Our generator set hangs from one crane hook, by an eye in the middle of a hollow lifting beam. The eye pulls on the beam's thin top; I want a part inside that leads this pull into the beam's two sides.

The beam is a folded 6 mm channel, open side down, on a flat bottom plate. Inside it is 188 mm wide and 104 mm high above that plate, with 8 mm radii in the upper corners. The eye is 25 mm thick, and its 170 mm wide foot stands across the beam, directly above your part.

A 10 mm drain hole in the bottom plate lies exactly below the eye, and it has to keep working, since the beam is out in the rain. The full lift is 56 kN, straight up. Your part goes in from below before the beam is closed. We need 120 a year.

With nothing inside, the whole 56 kN would go from the eye's foot to the beam's sides through the 6 mm top alone. A cross plate right under the eye takes the pull down and passes it to both sides over most of their height.

It is laser-cut from 25 mm S235, as thick as the eye, so that the two lie in line and the top between them is not bent. The outline is 188 mm wide with 8 mm upper corners, to sit close against the channel for welding.

The straight part of each side edge is 84 mm high, and each side takes half the load: 28,000 / (84 × 25) = 13 MPa in shear.

The plate stops 12 mm above the beam's bottom plate. If it reached down, it would cover the drain hole and part the beam into two wet halves. Through the gap, water from both sides finds the hole.

CAD program (build123d, mm):

```python
"""Beam diaphragm."""

import math
from build123d import *

WEB_T = 6
WEB_R = 8
BEAM_W = 200
BEAM_H = 110
LIFT_EYE_T = 25
WAY = {"x": Vector(1, 0, 0), "y": Vector(0, 1, 0), "z": Vector(0, 0, 1)}
X, Y, Z = WAY.values()


def rounded(points, radii, closed):
    """The lines and arcs through corners with these radii."""
    corners = []
    for k, (p, r) in enumerate(zip(points, radii)):
        if r:
            a, b = (points[k - 1] - p).normalized(), (points[(k + 1) % len(points)] - p).normalized()
            half = math.radians(a.get_angle(b)) / 2
            corners.append([p + a * (r / math.tan(half)), p + (a + b).normalized() * (r / math.sin(half) - r), p + b * (r / math.tan(half))])
        else:
            corners.append([p])
    edges = []
    for corner, following in zip(corners, corners[1:] + corners[:closed]):
        if len(corner) == 3:
            edges.append(Edge.make_three_point_arc(*corner))
        if (following[0] - corner[-1]).length > 1e-6:
            edges.append(Edge.make_line(corner[-1], following[0]))
    return Wire(edges)


def outline(corners):
    """A sketch inside corners (u, v) or (u, v, radius)."""
    return Face(rounded([Vector(c[:2]) for c in corners], [c[2] if len(c) > 2 else 0 for c in corners], True))


def symmetric(half):
    """A sketch from the corners of its right half."""
    return outline([*half, *[(-c[0], *c[1:]) for c in reversed(half) if c[0]]])


def prism(sketch, axis, start, end, mode=Mode.ADD, at=Location()):
    """Extrudes a sketch, or several, along an axis. Their u, v are y, z along x; x, z along y; x, y along z."""
    plane = {"x": Plane.YZ.offset(start), "y": Plane.XZ.offset(-start), "z": Plane.XY.offset(start)}[axis]
    faces = [at * plane.location * face for face in (sketch if isinstance(sketch, list) else [sketch])]
    extrude(faces, end - start, dir=way_of(at, WAY[axis]), mode=mode)


def way_of(place, way=Z):
    return (place * Pos(way)).position - place.position


half = BEAM_W / 2 - WEB_T
with BuildPart() as diaphragm:
    prism(symmetric([(half, 2 * WEB_T), (half, BEAM_H - WEB_T, WEB_R)]), "y", -LIFT_EYE_T / 2, LIFT_EYE_T / 2)

result = diaphragm.part
```
